This part ends the swing of a two-wheeled bogie under a tracked robot. It spans two 10 mm bogie plates whose inner faces are 66 mm to each side of the bogie's middle plane, and sits in a 14 mm hole in each. A 20 mm thick beam lies on the middle plane, and the round ends of its 26 mm wide slot strike the part. A road wheel of 150 mm diameter turns close by, its axis 87.8 mm away and its two rims between 34 and 62 mm from the middle plane. When one wheel carries a whole side of the loaded robot, the beam presses with 17.7 kN, and shocks may double that. Mud and water reach everything here. Make 120 a year.

This is a short beam loaded in the middle, with little room beside the wheel. It is thickest where the beam strikes: 24 mm, which leaves 1 mm a side in the slot. Bending there is about 17.7 kN × 33 mm = 584 N m, or 430 MPa.

A 24 mm pin would pass the wheel's rims by only 0.8 mm. I taper it to 20 mm before they begin, which gives 2.8 mm. The bending has fallen by then to 8.85 kN × 38 mm = 336 N m, measured from the middle of the plate, so the stress at the start of the neck is about 430 MPa, no more than where the beam strikes.

A shock of twice the load gives some 860 MPa. That calls for 42CrMo4, turned, then quenched and tempered to 38 HRC, with a yield near 1050 MPa. Zinc plating keeps rust off, and baking afterwards drives out hydrogen.

The ends are 13.9 mm spigots with a 1 mm root radius. Their shoulders stand 0.7 mm short of the plates, and should hold the pin between them with that much play at each side. In plain holes they don't: the root radius reaches 0.3 mm into each hole and meets its sharp edge after about 0.01 mm, so the pin would bear on its own root. The holes must be chamfered before the pin is fitted. I ask the plates' designer for a 1.5 mm × 45° chamfer on these holes, at both faces, as the same plate serves on either side of the bogie. A chamfer of 1 mm would only just clear the radius when the spigot lies against one side of its hole. The chamfer's mouth is 17 mm wide, so the 20 mm shoulder still meets a flat ring 1.5 mm wide. Each hole keeps 7 mm of plain bore, on which a shock presses with 17.7 kN / (13.9 mm × 7 mm) = 182 MPa, well within what structural steel bears.

The model, in CadQuery:

```python
"""Stop pin. Quenched and tempered; thickest where the beam bears on it."""

import cadquery as cq

BEAM_T = 20
RIM_IN = 34
CHEEK_IN, CHEEK_T = 66, 10
STOP_D = 24
STOP_SEAT = 14  # the plates' holes, which still need a chamfer of 1.5 x 45 degrees at both faces to clear the root radius
STOP_NECK, STOP_ROOT_R = 20, 1  # the stop pin tapers to pass the road wheel's rims


def both_ends(rows):
    """Half section of a round piece that is the same on both sides of z = 0, from (diameter, z)."""
    points = [(d / 2, z) for d, z in rows]
    return points + [(x, -z) for x, z in reversed(points)]


end, shoulder, spigot = CHEEK_IN + CHEEK_T, CHEEK_IN - 0.7 * STOP_ROOT_R, STOP_SEAT - 0.1
pin = (
    cq.Workplane("XZ")
    .polyline(both_ends([(0, end), (spigot, end), (spigot, shoulder), (STOP_NECK, shoulder), (STOP_NECK, RIM_IN - 1), (STOP_D, BEAM_T / 2 + 2)]))
    .close()
    .revolve(360, (0, 0, 0), (0, 1, 0))
)
pin = (
    pin.edges("%CIRCLE")
    .filter(lambda e: abs(e.Center().z) < CHEEK_IN and e.radius() < STOP_SEAT / 2)
    .fillet(STOP_ROOT_R)
)
pin = pin.faces("<Z or >Z").edges().chamfer(0.8)

result = pin
```
